- Base of an upright that carries one side of a truck's control console.
- Datum: the upright's axis. It is a 44.45 mm square tube with a 4.76 mm wall, welded on top.
- Below lies a flat steel seat with two M10 threads, 38 mm ahead of the axis and 38 mm behind.
- In the right-hand upright a wiring bundle, 19 mm thick, comes up through a 24 mm hole in the seat, centred 8 mm ahead of the axis.
- Room: the truck's side is 28.6 mm outboard, and nothing may stand out past it. The box ends 58 mm ahead.
- Load: 130 N m fore and aft, from someone pushing at the console's top.
- The console must come off with hand tools.
- 120 a year.

The push tips the upright fore and aft, so the plate is long that way: 106 mm, against 57.15 mm across. It ends flush with the truck's side, and 5 mm short of the box's end.

The screws stand clear of the tube, with almost 8 mm between it and their heads, so a key reaches them from above. When the foot tips over its edge, the far screw is 91 mm away and pulls 130 / 0.091 = 1.4 kN. Over the 15.8 mm from screw to tube that bends the 9.53 mm plate to 26 MPa. The edge on which it tips pushes back as hard, 30.8 mm from the tube, and bends the plate there to 51 MPa. Mild steel carries this easily.

A 24 mm hole matches the one in the seat, and lets the wiring pass straight up into the tube, but with no room to spare in front: the tube's wall stands 2.5 mm over the hole there, and the bundle, which reaches 8 + 9.5 = 17.5 mm ahead of the axis, touches it. A sharp edge there can chafe the wiring, so the tube's designer is asked to round the tube's lower inside edge in front to 2 mm, before it is welded on. The rounding then starts 17.5 + 2 = 19.5 mm ahead of the axis. The foot's hole reaches 8 + 12 = 20 mm, and so leaves it clear. The left foot doesn't need the hole, but keeps it so that both are the same part.

The plate is laser-cut, with 6 mm corners and 11 mm screw holes.

The model, in build123d:

```python
"""Post foot."""

import math
from build123d import *

T6 = 6.35
T10 = 9.53
HALF = 365  # from the truck's middle to its side
CLEAR = {3: 3.4, 4: 4.5, 5: 5.5, 6: 6.6, 8: 9, 10: 11, 12: 13.5}  # ISO 273 clearance holes
POST = 44.45
BOX_IN = HALF - T6
CUT = Mode.SUBTRACT


def rectangle(x0, y0, x1, y1, r=0):
    return [(x0, y0, r), (x1, y0, r), (x1, y1, r), (x0, y1, r)]


def edges_through(points, closed=False):
    """Lines from corner to corner, with an arc at each corner that has a radius."""
    at, turns = [Vector(p[0], p[1]) for p in points], []
    for k, p in enumerate(points):
        if len(p) < 3 or not p[2] or not (closed or 0 < k < len(at) - 1):
            turns.append((at[k], None, at[k]))
            continue
        a, b = (at[k - 1] - at[k]).normalized(), (at[(k + 1) % len(at)] - at[k]).normalized()
        half = math.acos(a.dot(b)) / 2
        leg, rise = p[2] / math.tan(half), p[2] / math.sin(half) - p[2]
        turns.append((at[k] + a * leg, at[k] + (a + b).normalized() * rise, at[k] + b * leg))
    edges = []
    for k, (start, middle, end) in enumerate(turns):
        if middle is not None:
            edges.append(Edge.make_three_point_arc(start, middle, end))
        onward = turns[(k + 1) % len(at)][0]
        if (closed or k < len(at) - 1) and (onward - end).length > 1e-6:
            edges.append(Edge.make_line(end, onward))
    return edges


def outline(points):
    return Face(Wire(edges_through(points, closed=True)))


def slab(shape, low, high, plane=Plane.XY, mode=Mode.ADD):
    """Extrudes an outline that lies on the plane from low to high."""
    face = outline(shape) if isinstance(shape, list) else shape
    extrude(plane.offset(low) * face, amount=high - low, dir=plane.z_dir, mode=mode)


def rounds(d, spots, low, high, plane=Plane.XY, mode=Mode.ADD):
    discs = [Face(Wire.make_circle(d / 2, Plane(plane.from_local_coords((x, y, low)), plane.x_dir, plane.z_dir))) for x, y in spots]
    extrude(discs, amount=high - low, dir=plane.z_dir, mode=mode)


def holes(d, spots, low=-2000, high=2000, plane=Plane.XY):
    rounds(d, spots, low, high, plane, CUT)


def block(x0, y0, z0, x1, y1, z1, r=0, mode=Mode.ADD):
    slab(rectangle(x0, y0, x1, y1, r), z0, z1, mode=mode)


POST_X = BOX_IN - POST / 2
POST_WAY = (0, 8)
POST_FOOT, FOOT_SCREWS = (HALF - POST_X, 53), [(0, -38), (0, 38)]  # half its size

with BuildPart() as foot:
    block(-POST_FOOT[0], -POST_FOOT[1], 0, *POST_FOOT, T10, 6)
    holes(CLEAR[10], FOOT_SCREWS)
    holes(24, [POST_WAY])

result = foot.part
```
